- Turns the output of a robot's calf drive into the pull of a rod that pitches the foot. Datum: the centre of the drive's output face.
- The output has six M4 threads on a 31 mm circle, which take screws 17 deep, two 3 mm pins on the same circle, standing 4 out, and a cable way in the middle.
- The rod's end turns on an 8 mm pin, 50 from the axis. Its ball, 12 wide, bears on the crank 13 in front of the output face.
- The pin is pressed in from the drive's side over a length of 10.5, up to a head 11 wide and 1.5 thick.
- The drive's fixed ring lies 1 mm behind the output face, and the crank sweeps over it.
- Peak torque is 85 N m. The rod then pulls or pushes with up to 2.8 kN.
- Twenty a year, dry rooms.

If the screws' grip is ignored, the two 3 mm pins take the peak torque as a couple, 85 / 0.031 = 2.7 kN each, and share the rod's force as well. That is 85 / 0.05 = 1.7 kN across the arm and, where the rod pulls with 2.8 kN, 2.2 kN along it. The pin nearer the rod so bears 2.74 + 0.85 = 3.6 kN across and 1.1 kN along, together 3.8 kN, on about 3.2 mm of hole: some 390 MPa. That calls for 7075, which yields at about 500. The crank is milled from plate.

The arm is a 7 mm plate that tapers from a radius of 22 round the output to 11 round the rod's pin. The large end leaves 2.5 mm outside the screws' counterbores. These are 4 deep, so the heads bear on 3 mm of plate and sink into it, out of the rod's way.

A boss, 16 across and 6 high, brings the ball's face to the required 13 mm. With the plate it also gives the pin its full 10.5 mm of seat. The pin's head sits in a recess 13 wide and 2.5 deep on the back, 1 mm below the surface, so it passes the drive's ring freely. A 12 mm hole in the middle continues the cable way.

CAD program (FreeCAD, mm):

```python
"""Ankle crank. z = 0 is the drive's mounting face, 7 behind its output face; the arm points along +y."""

import math

import FreeCAD as App
import Part
from FreeCAD import Vector

CLEARANCE = {2.5: 2.9, 2.9: 3.3, 3: 3.4, 4: 4.5, 5: 5.5, 6: 6.6}
COUNTERBORE = {2.5: 5, 2.9: 6.5, 3: 6.5, 4: 8, 5: 10, 6: 11}
LEAD_IN = 0.4               # chamfer on turned edges and on the mouths of seats

# The small drive
PROUD = 7                   # output face in front of the mounting face
TUBE_D = 8
OUTPUT_BOLTS = (4, 31, 17)  # thread, circle, length through flange and carrier
DOWEL_D = 3

SMALL_GRIP = 3
ANKLE_CRANK, ANKLE_CRANK_T, ANKLE_CRANK_BOSS, ANKLE_CRANK_R = 50, 7, (16, 6), (22, 11)
ROD_END = (8, 12, 24, 36)   # ISO 12240-4: bore and thread, ball's width, head, length to the end of the shank
ROD_PIN_HEAD, ROD_PIN_SEAT = (11, 1.5), 10.5  # the rod's 2.8 kN at peak torque bend the pin with 335 MPa


def polar(r, angle):
    return r * math.cos(math.radians(angle)), r * math.sin(math.radians(angle))


def circle_of(d, count, start=0.0):
    return [polar(d / 2, start + k * 360 / count) for k in range(count)]


def belt(r0, r1, length, z):
    """The outline of a belt run round two circles, at the origin and at length along +y."""
    s = (r0 - r1) / length
    c = math.sqrt(1 - s * s)
    a, b = Vector(r0 * c, r0 * s, z), Vector(r1 * c, length + r1 * s, z)
    d, e = Vector(-r1 * c, length + r1 * s, z), Vector(-r0 * c, r0 * s, z)
    edges = [
        Part.LineSegment(a, b).toShape(),
        Part.Arc(b, Vector(0, length + r1, z), d).toShape(),
        Part.LineSegment(d, e).toShape(),
        Part.Arc(e, Vector(0, -r0, z), a).toShape(),
    ]
    return Part.Face(Part.Wire(edges))


def spun(profile):
    """A solid of revolution about z."""
    points = [Vector(r, 0, z) for r, z in profile]
    face = Part.Face(Part.makePolygon(points + points[:1]))
    return face.revolve(Vector(0, 0, 0), Vector(0, 0, 1), 360)


def seat(place, d, depth):
    """A bore with a lead-in, going up from the place."""
    tool = spun([(0, 0), (d / 2 + LEAD_IN, 0), (d / 2, LEAD_IN), (d / 2, depth), (0, depth)])
    return tool.translated(place)


def clearance(place, d, grip, sink):
    """A clearance hole, counterbored by sink; the screw's head bears on the place."""
    r, wide = CLEARANCE[d] / 2, COUNTERBORE[d] / 2
    tool = spun([(0, -grip), (r, -grip), (r, 0), (wide, 0), (wide, sink), (0, sink)])
    return tool.translated(place)


back = PROUD
top = back + ANKLE_CRANK_T + ANKLE_CRANK_BOSS[1]

arm = belt(*ANKLE_CRANK_R, ANKLE_CRANK, back).extrude(Vector(0, 0, ANKLE_CRANK_T))
boss = Part.makeCylinder(ANKLE_CRANK_BOSS[0] / 2, top - back, Vector(0, ANKLE_CRANK, back))  # bears on the rod end's ball
crank = arm.fuse(boss).removeSplitter()

# The holes on the drive's output: screws, two reamed dowel holes and the cable way
thread, circle, _ = OUTPUT_BOLTS
for x, y in circle_of(circle, 6):
    crank = crank.cut(clearance(Vector(x, y, back + SMALL_GRIP), thread, SMALL_GRIP, ANKLE_CRANK_T - SMALL_GRIP))
for x, y in circle_of(circle, 2, 90):
    crank = crank.cut(seat(Vector(x, y, back), DOWEL_D, ANKLE_CRANK_T))
crank = crank.cut(Part.makeCylinder((TUBE_D + 4) / 2, ANKLE_CRANK_T, Vector(0, 0, back)))

# The rod pin's head and seat
floor = top - ROD_PIN_SEAT
crank = crank.cut(Part.makeCylinder((ROD_PIN_HEAD[0] + 2) / 2, floor - back, Vector(0, ANKLE_CRANK, back)))
crank = crank.cut(seat(Vector(0, ANKLE_CRANK, floor), ROD_END[0], ROD_PIN_SEAT))

result = crank
Part.show(result)
```
